- Spreads the heat of a warm spot on the outside of a vented electronics box, and takes the heads of the two screws that hold the electronics inside.
- Box wall: aluminium 6061, 3 mm thick, flat. Two M3 screws pass through it, 22 mm apart on a level line, into the electronics' aluminium heat plate. That is 92 × 24 mm and 11 mm thick, lies against the inside of the wall, and reaches at least 22 mm to each side of the screws' middle and 12 mm above and below their line.
- A cover plate begins 11 mm below that line.
- The same part also goes on the flat front of a battery, over two M3 threads with the same spacing.
- Up to 15 W inside the box, which has its own fan, slots in the front wall and an open back; still, dry room air outside.
- It stays in sight behind a clear skin.
- Three in each robot, 30 a year.

Heat has to run sideways, away from the screws, so conductivity decides. At about 390 W/mK against 167 for the wall, 1.5 mm of copper carries as much along its plane as 3.5 mm of 6061. It more than doubles the 3 mm wall where it lies. But the heat plate behind the wall makes that 14 mm of aluminium, to which the copper adds only about a quarter. It also ends 3 mm or more inside the heat plate's edges, so it carries no heat to cooler wall. The fan has to cool the box; there this plate is a small help, and a seat for the screw heads.

The plate is 36 × 18 mm. Its lower edge is 9 mm from the screw line and stays 2 mm clear of the cover. Two 3.4 mm holes, 7 mm from the ends, take the M3 screws, which press it flat on the wall. Corners of 2 mm radius leave no sharp points; the cut edges are deburred, so that they don't scratch and the plate lies flat.

A flat outline with two holes needs only laser cutting from sheet and deburring, with no tool to pay for.

The model, in build123d:

```python
"""Heat spreader."""

import math
from build123d import *

CLEARANCE = {2: 2.4, 2.5: 2.9, 3: 3.4, 4: 4.5, 5: 5.5, 6: 6.6}  # ISO 273 medium
DOWN = (Align.CENTER, Align.CENTER, Align.MAX)
SPREADER = (36, 18, 1.5)
SPREADER_SCREWS = (-11, 11)


def belt(*wheels):
    """An outline drawn counter-clockwise round circles (x, y, r); a negative r is a hollow, 0 a sharp corner."""
    runs = []
    for (x0, y0, r0), (x1, y1, r1) in zip(wheels, wheels[1:] + wheels[:1]):
        turn = math.atan2(y1 - y0, x1 - x0) - math.acos((r0 - r1) / math.hypot(x1 - x0, y1 - y0))
        out = Vector(math.cos(turn), math.sin(turn))
        runs.append((Vector(x0, y0) + out * r0, Vector(x1, y1) + out * r1))
    edges = []
    for (a, b), (c, _) in zip(runs, runs[1:] + runs[:1]):
        edges.append(Edge.make_line(a, b))
        if (c - b).length > 1e-4:
            edges.append(Edge.make_tangent_arc(b, b - a, c))
    return Face(Wire(edges))


def slab(outline, plane, start, end, mode=Mode.ADD):
    """Extrudes an outline on a plane between two heights above it."""
    extrude(plane.offset(start) * outline, amount=end - start, dir=plane.z_dir, mode=mode)


def oblong(x0, x1, y0, y1, r=0):
    return belt((x1 - r, y0 + r, r), (x1 - r, y1 - r, r), (x0 + r, y1 - r, r), (x0 + r, y0 + r, r))


def along_z(outline, z0, z1, mode=Mode.ADD):
    slab(outline, Plane.XY, z0, z1, mode)


def drill(places, d, depth):
    """Holes that go into the work along -z of each place."""
    with Locations(*places):
        Cylinder(d / 2, depth, align=DOWN, mode=Mode.SUBTRACT)


with BuildPart() as plate:
    along_z(oblong(-SPREADER[0] / 2, SPREADER[0] / 2, -SPREADER[1] / 2, SPREADER[1] / 2, 2), 0, SPREADER[2])
    drill([Pos(x, 0, SPREADER[2]) for x in SPREADER_SCREWS], CLEARANCE[3], SPREADER[2])

result = plate.part
```
